The power electronics in a tracked robot's tail are wired on the bench and lowered in as one unit. Design the plate that carries them. Positions are (x, y) in mm in the hull's frame.

- Stands on four 12 mm high M6 bosses at (-497, ±26) and (-220, ±52), screwed from above.
- Cased units have feet 3 mm thick and take M4 x 8 screws at (-462, ±34), (-228, ±35), (-272, ±35), (-427, ±80), (-309, ±80), (-295, ±84), (-217, ±84), (-495, 88) and (-441, 88).
- A circuit board stands on four press-in standoffs, 4.2 mm in diameter, at x -420 and -310, y ±40.
- Room: x -515 to -190, y ±160. Higher up, the hull's rim narrows the way in to y ±142, and a bulkhead's lip overhangs the front end back to x -211, over y ±44.
- Load: under 2 kg, shaken by rough ground. Dry inside the hull.
- 20 a year.

Once the tray is in, nobody can reach beneath it, so every unit has to screw in from above. I tap the plate for this. At 4 mm it gives M4 almost six turns. An M4 x 8 screw through a 3 mm foot comes out only 1 mm below, well clear of the floor 12 mm down.

The plate is 300 x 224 mm with 8 mm corners. That takes in the outermost screws and leaves 30 mm to the rim on each side for lowering it in. The front edge, at x -205, lies 6 mm under the bulkhead's lip, so the tray goes down 8 mm further back and is then slid forward over its bosses. Four 6.6 mm holes over the bosses allow for the scatter of a welded hull.

5052-H32 sheet is light and needs no coating in a dry hull. The outline is laser cut. The threads and the standoffs' 4.2 mm holes are made in a drill jig, because the standoffs need a true hole to grip.

The model, in CadQuery:

```python
"""Power tray."""

import math
import cadquery as cq

CLEAR = {3: 3.4, 4: 4.5, 5: 5.5, 6: 6.6, 8: 9, 10: 11}
TRAY_T = 4
UNIT_EAR = 7
POWER_TRAY, POWER_BOSSES = (-355, 300, 224), [(x, s * y) for x, y in ((-497, 26), (-220, 52)) for s in (-1, 1)]  # middle x, length, width
POWER_UNITS = {
    "Contactor": (-462, 0, 90, (54, 54, 55), (-18, 18)),
    "Fuse holder": (-228, 0, 90, (56, 32, 26), ()),
    "Earth bar": (-256, -84, 0, (64, 26, 16), ()),
    "Safety relay": (-256, 84, 0, (64, 40, 24), (-26, -13, 0, 13, 26)),
    "Converter 24 V": (-368, 80, 0, (104, 54, 22), (-22, -4)),
    "Converter 12 V": (-368, -80, 0, (104, 54, 22), (-22, -4)),
    "Branch fuses": (-272, 0, 90, (56, 36, 22), (-21, -7, 7, 21)),  # on the middle line like the main fuse, in reach between the drive motors that hang over both sides of the tray
    "Stop receiver": (-468, 88, 0, (40, 36, 18), (-13, 0, 13)),
}
SAFETY_BOARD = (120, 90)
SAFETY_BOARD_X = -365
BOARD_INSET = 5
SAFETY_HOLES = [(x * (SAFETY_BOARD[0] / 2 - BOARD_INSET), y * (SAFETY_BOARD[1] / 2 - BOARD_INSET)) for x in (-1, 1) for y in (-1, 1)]


def ears(x, y, turn, size, _):
    """The two screws of a cased unit."""
    return [(x + s * (size[0] / 2 + UNIT_EAR) * math.cos(math.radians(turn)), y + s * (size[0] / 2 + UNIT_EAR) * math.sin(math.radians(turn))) for s in (-1, 1)]


STANDOFFS, STANDOFF_D = [(SAFETY_BOARD_X + x, y) for x, y in SAFETY_HOLES], 4.2

middle, length, width = POWER_TRAY
tray = (
    cq.Workplane("XY")
    .pushPoints([(middle, 0)])
    .rect(length, width)
    .extrude(TRAY_T)
    .edges("|Z")
    .fillet(8)
    .pushPoints(POWER_BOSSES)
    .circle(CLEAR[6] / 2)
    .cutThruAll()
    .pushPoints([hole for unit in POWER_UNITS.values() for hole in ears(*unit)])
    .circle(4 / 2)
    .cutThruAll()
    .pushPoints(STANDOFFS)
    .circle(STANDOFF_D / 2)
    .cutThruAll()
)

result = tray
```
